- Two per kiosk, 400 a year: one at each side of a screen fascia, where its face bends from 15 to 45 degrees off vertical.
- It joins two straight lengths of edge profile, above and below the bend, and is welded to both and to the face.
- Profile: 5 mm thick, 47.5 mm deep, outer front edge R4, outer rear edge R1.5.
- Datum: the point where the two flat faces would meet if extended. Each profile ends 76 mm from it, cut square to its face.
- Face: 3 mm aluminium sheet, rolled to a 130 mm outside radius at the bend, flush with the edge's front.
- Visitors' hands slide over it; it is wiped with disinfectant and coated with the rest.

Bending the profile itself round the knee would mean bending it on its 47.5 mm side. At a mean radius of 106 mm the outer edge would stretch 23.75 / 106 = 22 %, more than the profile takes. So the knee is cut flat from 5 mm 5052 plate, which welds well and matches the profile's thickness.

The laser cuts a band with a 130 mm front radius and an 82.5 mm rear radius, turning 30 degrees. A straight of 41 mm at each end keeps the butt welds off the curve, where they are easier to grind flush.

The two long outer edges are then rounded on the mill, 4 mm in front and 1.5 mm behind, to run on from the profile. The other face stays flat and square.

The band is symmetrical about the middle of the bend. Turned over end for end, the same piece fits the left and the right side.

CAD program (CadQuery, mm):

```python
"""Knee rim. About the knee's centre; the same piece serves both sides."""

import math
import cadquery as cq

FASCIA_D = 47.5
PANEL_LEAN = 15
DESK_LEAN = 45
KNEE_R = 130
RIM_T, RIM_NOSE, RIM_HEEL = 5, 4, 1.5  # the rim profile, with its front and rear edge radii
SEAM_AT = 76  # from the point where the two flat faces would meet to each end of the piece


def sin(angle):
    return math.sin(math.radians(angle))


def cos(angle):
    return math.cos(math.radians(angle))


KNEE_ANGLE = DESK_LEAN - PANEL_LEAN

peak, half = KNEE_R / cos(KNEE_ANGLE / 2), KNEE_ANGLE / 2
inner_r = KNEE_R - FASCIA_D
end_x, end_y = SEAM_AT * cos(half), peak - SEAM_AT * sin(half)
heel_x, heel_y = end_x - FASCIA_D * sin(half), end_y - FASCIA_D * cos(half)

knee = (
    cq.Workplane("XY")
    .moveTo(-end_x, end_y)
    .lineTo(-KNEE_R * sin(half), KNEE_R * cos(half))
    .threePointArc((0, KNEE_R), (KNEE_R * sin(half), KNEE_R * cos(half)))
    .lineTo(end_x, end_y)
    .lineTo(heel_x, heel_y)
    .lineTo(inner_r * sin(half), inner_r * cos(half))
    .threePointArc((0, inner_r), (-inner_r * sin(half), inner_r * cos(half)))
    .lineTo(-heel_x, heel_y)
    .close()
    .extrude(RIM_T)
)

# each fillet runs on from the arc along the flats
knee = knee.faces(">Z").edges(cq.selectors.RadiusNthSelector(-1)).fillet(RIM_NOSE)
knee = knee.faces(">Z").edges(cq.selectors.RadiusNthSelector(0)).fillet(RIM_HEEL)

result = knee
```
